An open cast tub behind a robot's elbow holds a motor, a belt and a loop of harness. It needs a lid that keeps fingers out and comes off for service. Datum: the forearm's roll axis; x forward from the elbow axis, mm.

- Tub: its flat rim lies 12 below the roll axis, 106 wide, from x = −192 forward.
- At x = 40 the lid meets a round collar of 52 radius and should run flush with it.
- Behind the collar, from x = 12 to 40, a rough cast nose of 46 radius stands up inside. It has a flat pad at x = 30, 48.5 above the axis, with an M3 thread.
- M3 screws come up through two posts, level with the rim, at x = −172, 32 to either side.
- The harness reaches 5 above the roll axis.

400 a year; hirers lean on it.

The lid has to run from a round collar to a low, flat tail. That is a double-curved shape, which sheet can't follow without a press tool, so it is moulded in ABS with a 2.5 mm wall.

At the front it stands 64 mm above the rim, which is the collar's 52 mm radius plus the 12 mm, and it stops 0.6 mm short of the collar. It falls toward the tail, whose corners are rounded by 7 mm. At the top its inside clears the rough nose by about 3.5 mm, room for the casting's tolerance.

It rests on the rim and on one boss over the nose's pad. A screw from above holds it there. At the tail two hanging bosses take metal M3 inserts for the screws from below, so the top shows a single screw, and threads in metal outlast repeated opening.

CAD program (CadQuery, mm):

```python
"""Elbow cover. The origin lies on the elbow axis, Z up: the forearm's roll axis is at z = 130, and the tub's rim at z = 118."""

import math
import cadquery as cq

ELBOW_OFFSET = 130
CLEAR = {2.5: 2.9, 3: 3.4, 4: 4.5, 5: 5.5, 6: 6.6, 8: 9}
COVER_WALL = 2.5
SEAM = 0.3
BOSS_D, INSERT_D, INSERT_L = 8.5, 4, 4
NOSE_X = 48
NOSE_R = 52
NOSE_L = 8
TAIL_X = -192
BARREL_HALF = 53
BARREL_SEAM = 118
TAIL_CORNER = 7
BARREL_ROWS = [(44, 64, 0.62), (-6, 64, 0.62), (-56, 63, 0.62), (-106, 59, 0.64), (-156, 50, 0.69), (-206, 34, 0.76)]  # x, height, fullness
TAIL_SCREWS = [(-172, -32), (-172, 32)]
NOSE_SCREW_X = 30


def lean(height, angle):
    return height * math.tan(math.radians(angle))


def turned(profile):
    """Revolves (diameter, z) points about Z."""
    return cq.Workplane("XZ").polyline([(d / 2, z) for d, z in profile]).close().revolve(360, (0, 0), (0, 1))


def half_space(origin, normal, size=600):
    """A block that fills the side of a plane its normal points to."""
    return cq.Workplane(cq.Plane(origin, (0, 1, 0), normal)).rect(size, size).extrude(size)


NOSE_SEAT_R = 48.5


def barrel_skin(inset=0):
    half = BARREL_HALF - inset
    sections = []
    for x, height, full in BARREL_ROWS:
        top, knee = BARREL_SEAM + height - inset, full * (height - inset)
        side = half - lean(knee, 1.5)
        section = (
            cq.Workplane("YZ", origin=(x, 0, 0))
            .moveTo(half, BARREL_SEAM)
            .bezier([(side, BARREL_SEAM + knee), (full * half, top), (0, top)], includeCurrent=True)
            .bezier([(-full * half, top), (-side, BARREL_SEAM + knee), (-half, BARREL_SEAM)], includeCurrent=True)
            .close()
        )
        sections.append(section.val())
    return (
        cq.Workplane(obj=cq.Solid.makeLoft(sections))
        .intersect(half_space((TAIL_X + 0.5 + inset, 0, BARREL_SEAM), (1, 0, -lean(1, 4))))
        .faces("<X")
        .edges("not <Z")
        .fillet(TAIL_CORNER - inset)
    )


def insert_boss(point, z0, z1):
    """A cored boss that hangs from z1 down to z0."""
    height = z1 - z0
    return cq.Workplane(
        obj=cq.Solid.makeCone(BOSS_D / 2, BOSS_D / 2 + lean(height, 0.6), height, cq.Vector(*point, z0))
    )


def insert_pin(point, z0, depth):
    """The hole of such a boss: the seat of a heat-set insert, and the coring behind it."""
    return turned(
        [(0, 0), (INSERT_D, 0), (INSERT_D, INSERT_L + 1), (INSERT_D - 2 * lean(depth, 0.6), depth), (0, depth)]
    ).translate((*point, z0))


def elbow_cover_bosses():
    bosses = insert_boss((NOSE_SCREW_X, 0), ELBOW_OFFSET + NOSE_SEAT_R, ELBOW_OFFSET + NOSE_R)
    for point in TAIL_SCREWS:
        bosses = bosses.union(insert_boss(point, BARREL_SEAM, BARREL_SEAM + 50))
    bosses = bosses.intersect(barrel_skin(COVER_WALL / 2))
    for point in TAIL_SCREWS:
        bosses = bosses.cut(insert_pin(point, BARREL_SEAM, 37.5))
    return bosses


ELBOW_COVER_END = NOSE_X - NOSE_L - 2 * SEAM
NOSE_SCREW_SEAT = BARREL_SEAM + BARREL_ROWS[0][1] - 0.5


def elbow_cover_hole():
    pin = turned([(0, 2), (7.5, 2), (7, 0), (CLEAR[3], 0), (CLEAR[3], -4), (0, -4)])
    return pin.translate((NOSE_SCREW_X, 0, NOSE_SCREW_SEAT))


cover = (
    barrel_skin()
    .cut(barrel_skin(COVER_WALL))
    .cut(half_space((ELBOW_COVER_END, 0, 0), (1, 0, 0)))
    .union(elbow_cover_bosses())
    .cut(elbow_cover_hole())
)

result = cover
```
